- Carries one caster beside a grain sweep's housing.
- Datum: floor level, at the housing's outer wall, below the two wall bolts.
- Wall bolts: 3/8 in, coming out of the wall 243 and 338 mm up.
- Wheel centre: 131 mm out from the wall and 64 mm toward the bin's centre. The wheel is 152 mm in diameter, and its axle is toed 15 degrees from the wall's direction.
- Two fork plates are clamped on either side of this part by two 3/8 in bolts, 184 mm up and 38 mm either side of the wheel's centre, square to the axle.
- A swinging arm passes 36 to 46 mm from the wall, normally up to 160 mm high.
- Wheel load: 2.9 kN upward.
- Make 400 a year; dusty, on a concrete floor.

The load acts 131 mm from the wall, so the part is an upright web that bends in its own plane, where plate is stiff. Near the foot the 5 mm web is about 118 mm tall. 2.9 kN x 120 mm gives about 30 MPa there, without counting the rib.

The web stands square to the axle, so the 15 degree toe is made by bending the foot 75 degrees instead of 90. The foot is 137 mm tall, to spread the load round both wall bolts. The lower edge slopes up to 219 mm and passes over the swinging arm. The long upper edge is turned over as a rib, which keeps the web from twisting.

It is one piece of S235, laser cut, bent and powder coated. A relief parts the two bends at the top. It may yield locally under the full load, which is to be tested.

CAD program (CadQuery, mm):

```python
"""Rear caster bracket.

The origin is on the floor below the wheel's centre, not at the wall: x runs square to the axle, toward the wall,
y up, and z along the axle, toward the bin's centre.
"""

from math import atan2, cos, degrees, hypot, radians, sin
import cadquery as cq

SHEET = 2.66
PLATE = 5
PLAY = 0.8  # round a bolt
UNC = {"5/16": (7.94, 18, 12.7, 7.2, 18, 4.2), "3/8": (9.53, 16, 14.3, 8.8, 21, 4.8), "1/2": (12.7, 13, 19, 11.4, 27, 6.4),
       "5/8": (15.88, 11, 23.8, 13.9, 33, 8), "3/4": (19.05, 10, 28.6, 16.3, 40, 9.5)}
INSIDE = 130
OUTSIDE = INSIDE + SHEET
WHEEL_X = 186
WHEEL_Y = 264
TOE = 15
FORK_W = 108
FORK_TOP = 200
CASTER_FOOT_Z = (219, 356)


def outline(*corners):
    """A plate on XY with a polygon's outline; a third number rounds that corner."""
    plate = cq.Workplane("XY").polyline([corner[:2] for corner in corners]).close().extrude(PLATE)
    for x, y, radius in (corner for corner in corners if len(corner) == 3):
        plate = plate.edges(cq.selectors.NearestToPointSelector((x, y, PLATE / 2))).fillet(radius)
    return plate


def flange(a, b, angle, width, radius):
    """The bend at the web's edge a-b (the metal lies on its right; + bends up) and the flange beyond it."""
    length = hypot(b[0] - a[0], b[1] - a[1])
    edge = cq.Location((a[0], a[1], -PLATE / 2)) * cq.Location(
        (0, 0, 0), (0, 0, 1), degrees(atan2(b[1] - a[1], b[0] - a[0])))
    centre = 2 * PLATE if angle > 0 else -PLATE
    beyond = cq.Location((0, 0, centre)) * cq.Location((0, 0, 0), (1, 0, 0), angle) * cq.Location((0, 0, -centre))
    bend = (
        cq.Workplane("XZ")
        .rect(length, PLATE, centered=False)
        .revolve(abs(angle), (0, centre, 0), (1 if angle > 0 else -1, centre, 0))
    )
    plate = outline((0, 0), (length, 0), (length, width, radius), (0, width, radius))
    return bend.union(plate.val().moved(beyond)).val().moved(edge)


CASTER_REACH = (WHEEL_Y - OUTSIDE - PLATE * (2 - 1.5 * sin(radians(TOE)))) / cos(radians(TOE))
# The wall bolts, seen from the caster, whose axle points to the bin's centre
CASTER_BOLTS = [cq.Location((0, 0, 0), (0, 1, 0), -(90 + TOE)) * cq.Location((122 - WHEEL_X, z, INSIDE - PLATE - WHEEL_Y))
                for z in (243, 338)]
FORK_BOLTS = [cq.Location((x, FORK_TOP - 16, 1.5 * PLATE)) for x in (-38, 38)]

(low, high), half = CASTER_FOOT_Z, FORK_W / 2
rib = (-38, FORK_TOP + 3), (114, 338)

bracket = (
    outline((-half, FORK_TOP - 32, 8), (half + 2, FORK_TOP - 32, 10), (112, low, 12), (CASTER_REACH, low), (CASTER_REACH, high),
            (124, high, 4), (120, 337, 3), rib[1], rib[0], (-half, FORK_TOP + 3, 8))
    .translate((0, 0, -PLATE / 2))
    .union(flange(*rib, 90, 44, 12))
    .union(flange((CASTER_REACH, high), (CASTER_REACH, low), TOE - 90, 43, 10))
)

# Square holes for carriage bolts
square = UNC["3/8"][0] + PLAY
punch = cq.Workplane("XY").box(square, square, 30).val()
for seat in CASTER_BOLTS + FORK_BOLTS:
    bracket = bracket.cut(punch.moved(seat))

result = bracket
```
